- Core of a drone's outer-rotor motor: it carries the winding and the shaft's two bearings.
- Datum: the mount's flat seat, z up along the shaft.
- The mount has a 32 mm bore, and four M4 screws come up at x ±19, y ±14, reaching 6 mm above the seat.
- Bearings 12 × 28 × 8 mm at z 0 to 8 and 30 to 38, with a spacer, 15 mm in diameter, between their inner rings. A wave washer, 1 mm high when fitted, goes under the upper outer ring.
- Stator: 36 mm bore, z 13 to 33. Its windings hang down to z 9.5 from radius 32 outward.
- The shaft pulls upward with 260 N through the lower bearing. The stator's reaction is 10 N·m.
- The winding gets hot, and its heat should find a way out.
- Make 2,000 a year.

Bearings, stator and spigot must share one axis, so this is a turned part, made from a slug in two chuckings. 6061-T6 carries heat from the winding down into the mount.

The lower bearing enters from below and is a press fit. Thrust pushes its outer ring up against a solid shoulder, so 260 N never relies on the press. But aluminium outgrows the steel ring, and some 60 °C of warming undoes the 0.02 mm of press, so the ring is also set in retaining compound, which keeps it from creeping round in its seat. The upper seat is a sliding fit: there the wave washer takes up play and heat growth. Between them the bore narrows to 23 mm, which makes both shoulders and clears the spacer.

Outside, the stator slides over a 36 mm barrel on to a step and is bonded. Over 20 mm of length, 10 N·m shears the adhesive with only 0.25 MPa. The barrel keeps 4 mm of wall round the upper bearing.

The flange is 60 mm across and 7 mm thick: enough for four tapped M4 holes, and still inside and below the windings. A short spigot centres it in the mount.

CAD program (CadQuery, mm):

```python
"""Stator base. The mount's seat is at z = 8 here, so every z is 8 more than in the brief."""

import cadquery as cq

PLATFORM_Z = 8
BASE_SCREWS = [(x, y) for x in (-19, 19) for y in (-14, 14)]
BEARING_D = 28
BEARING_W = 8
BEARING_Z = (8, 38)
BASE_FLANGE = 15
BASE_SPIGOT = 32
WAVE_FITTED = 1


def stator_base_profile():
    """The lower bearing is fixed and takes the thrust; the upper one floats on a wave washer."""
    (low, high), seat, slide = BEARING_Z, BEARING_D / 2 - 0.01, BEARING_D / 2 + 0.01  # 28 N7 and H7
    top, floor = high + BEARING_W, high - WAVE_FITTED
    return [(seat + 0.4, 5.5), (15.6, 5.5), (BASE_SPIGOT / 2 - 0.03, 5.9), (BASE_SPIGOT / 2 - 0.03, PLATFORM_Z), (30, PLATFORM_Z), (30, BASE_FLANGE), (20, BASE_FLANGE), (20, 21), (17.98, 21), (17.98, top - 0.5), (17.5, top),
            (slide + 0.4, top), (slide, top - 0.4), (slide, floor), (11.5, floor), (11.5, low + BEARING_W), (seat, low + BEARING_W), (seat, 5.9)]


base = cq.Workplane("XZ").polyline(stator_base_profile()).close().revolve(360, (0, 0, 0), (0, 1, 0))
screws = (
    cq.Workplane("XY", origin=(0, 0, PLATFORM_Z))
    .pushPoints(BASE_SCREWS)
    .circle(4 / 2)
    .extrude(BASE_FLANGE - PLATFORM_Z)
)

result = base.cut(screws)
```
